Racks of blood tubes stand in a row on a steel tray. A screw-driven slider under the tray moves a plastic pusher above it, and this part joins the two through a slot.

Datum: the screw's axis, at the slider's middle; heights are upward.
- Slider: flat top at 22 mm, 50 mm wide and 24 mm long, with two M4 threads 9 mm either side of the axis.
- Tray: from 33 to 35 mm high. Its slot is 3.5 mm wide, centred 16 mm to the right, and runs along the travel.
- Pusher: 30 mm wide, centred over the axis, from 36 mm up. Two M4 threads in its right side are 53 mm high and 12 mm apart.
- Push: 39 N at most along the travel, about 40 mm high.
- Travel 300 mm; spilt plasma and wipes.
- One per machine, 300 a year.

The slot sits to one side of the screw, so an angle does the job: a foot on the slider and one upright through the slot. I bend it from 2 mm stainless sheet, which stands spilt plasma.

In the 3.5 mm slot a 2 mm upright has 0.75 mm free on each side. It is 24 mm long in the direction of travel, so the push bends it edgewise, where it is stiff. The pusher's load acts 16 mm to the side and twists it: 39 x 16 = 624 N mm, about 20 MPa in a 2 x 24 mm section.

The foot has two 4.5 mm holes over the slider's threads. The right one ends only 1.75 mm from the start of the bend, less than the sheet's thickness, and the bend would pull it oval if it were cut in the flat. I leave it out of the blank and drill it after bending, from below, where the upright is out of the drill's way. The upright ends 58 mm high, 5 mm above the pusher's two holes. Those screws go in from the right, above the tray, so the pusher can be fitted after the tray.

CAD program (FreeCAD, mm):

```python
"""Dog blade. Reaches from the slider through the tray's slot to the pusher, here called the dog. Y is up, and Z runs along the travel."""

import FreeCAD as App
import Part
from FreeCAD import Vector

X, Y, Z = Vector(1, 0, 0), Vector(0, 1, 0), Vector(0, 0, 1)
SIDES = (-1, 1)
STAGE_H = 44
SLIDER_L = 24
STAGE_HOLES = 9
DOG_W = 30
BLADE_T = 2
BLADE_TOP = 58


def rounds(points, way, d, length):
    """A cylinder from each point, running that way."""
    return [Part.makeCylinder(d / 2, length, p, way) for p in points]


CLEARANCE = {3: 3.4, 4: 4.5, 5: 5.5, 6: 6.6, 8: 9}

BLADE_SCREWS = [Vector(s * STAGE_HOLES, STAGE_H / 2 + BLADE_T, 0) for s in SIDES]
FEED_DOG_SCREWS = [Vector(DOG_W / 2 + BLADE_T, BLADE_TOP - 5, s * 6) for s in SIDES]

side = DOG_W / 2 + BLADE_T
left, foot, back = -DOG_W / 2, STAGE_H / 2, -SLIDER_L / 2

# Bent sheet with an inside radius of BLADE_T
inside, outside = BLADE_T, 2 * BLADE_T
bend = Vector(side - outside, foot + outside, back)
diagonal = Vector(1, -1, 0).normalize()

a = Vector(left, foot, back)
b = bend - Y * outside
c = bend + X * outside
d = Vector(side, BLADE_TOP, back)
e = Vector(side - BLADE_T, BLADE_TOP, back)
f = bend + X * inside
g = bend - Y * inside
h = Vector(left, foot + BLADE_T, back)

profile = Part.Wire([
    Part.LineSegment(a, b).toShape(),
    Part.Arc(b, bend + diagonal * outside, c).toShape(),
    Part.LineSegment(c, d).toShape(),
    Part.LineSegment(d, e).toShape(),
    Part.LineSegment(e, f).toShape(),
    Part.Arc(f, bend + diagonal * inside, g).toShape(),
    Part.LineSegment(g, h).toShape(),
    Part.LineSegment(h, a).toShape(),
])
part = Part.Face(profile).extrude(Z * SLIDER_L)

# the foot's right hole is drilled after bending, the others are cut in the flat
for hole in rounds(BLADE_SCREWS, -Y, CLEARANCE[4], BLADE_T) + rounds(FEED_DOG_SCREWS, -X, CLEARANCE[4], BLADE_T):
    part = part.cut(hole)

result = part
Part.show(result)
```
